- 12,000 a year.
- Two parallel rods guide each sprung drive wheel of an indoor robot up and down. This is one rod.
- Datum: top face of the lower steel plate, z = 0. That plate is 6 mm thick. The upper plate's underside is at z = 119, and it is 4 mm thick.
- Both plates have a reamed 8 H7 hole on the rod's axis, with free access from outside.
- A linear ball bushing for a 12 h6 shaft, 57 mm long, runs on the rod. It travels 21 mm in all.
- Rubber rings with a 12.5 mm bore and a spring guide with a 12.3 mm bore slip over the rod.
- Through the bushing, the wheel's upright load puts a tilting moment of up to 9 N·m on the rod.
- The rod must also hold the plates at their distance while springs push them apart.

Balls roll directly on this rod, so its surface must be hard and ground. I buy 12 mm h6 shaft and turn only the ends.

Each end gets a spigot of 7.96 mm, which slips into the reamed hole with 0.04 mm of play. The shoulders are 119 mm apart and set the distance between the plates. The spigots are 3.5 mm long, shorter than the thinner plate's 4 mm. A screw and a thick washer therefore pull each plate against its shoulder and not against the spigot's end. For that screw both ends are tapped M5, 14 mm deep.

The drilled hole runs on into the 12 mm part, whose modulus there is about 164 mm³. The full 9 N·m gives 9,000 / 164 = 55 MPa, low for this steel. The bushing sets the diameter, not strength.

Chamfers of 0.5 mm lead the spigots into the plates and the rod into the bushing.

CAD program (CadQuery, mm):

```python
"""Guide rod."""

import cadquery as cq

PLATE_Z, PLATE_T = 65, 6  # the lower plate's height above the floor, and its thickness
PLATE_TOP = PLATE_Z + PLATE_T
UPPER_Z = 190
POST_H = UPPER_Z - PLATE_TOP
ROD_D = 12
SPIGOT_D, SPIGOT_L, SPIGOT_PLAY = 8, 3.5, 0.04  # the rods' ends, in reamed holes of both plates
BLIND = {4: (3.3, 10, 13, 1), 5: (4.2, 14, 17, 1.3), 6: (5, 15, 19, 1.5)}  # tapped holes: drill, thread, depth, point


def tapped_hole(d):
    """A countersunk blind hole that runs up from z = 0."""
    drill, thread, depth, tip = BLIND[d]
    return (
        cq.Workplane("XZ")
        .polyline([(0, 0), (d / 2 + 0.4, 0), (d / 2, 0.4), (d / 2, thread), (drill / 2, thread), (drill / 2, depth), (0, depth + tip)])
        .close()
        .revolve(360, (0, 0, 0), (0, 1, 0))
    )


spigots = (
    cq.Workplane("XY", origin=(0, 0, -SPIGOT_L))
    .circle((SPIGOT_D - SPIGOT_PLAY) / 2)
    .extrude(POST_H + 2 * SPIGOT_L)
    .faces("<Z or >Z")
    .edges()
    .chamfer(0.5)
)
rod = (
    cq.Workplane("XY")
    .circle(ROD_D / 2)
    .extrude(POST_H)
    .faces("<Z or >Z")
    .edges()
    .chamfer(0.5)
    .union(spigots)
)

# Blind holes in both ends
hole = tapped_hole(5)
rod = rod.cut(hole.translate((0, 0, -SPIGOT_L)))
rod = rod.cut(hole.rotate((0, 0, 0), (1, 0, 0), 180).translate((0, 0, POST_H + SPIGOT_L)))

result = rod
```
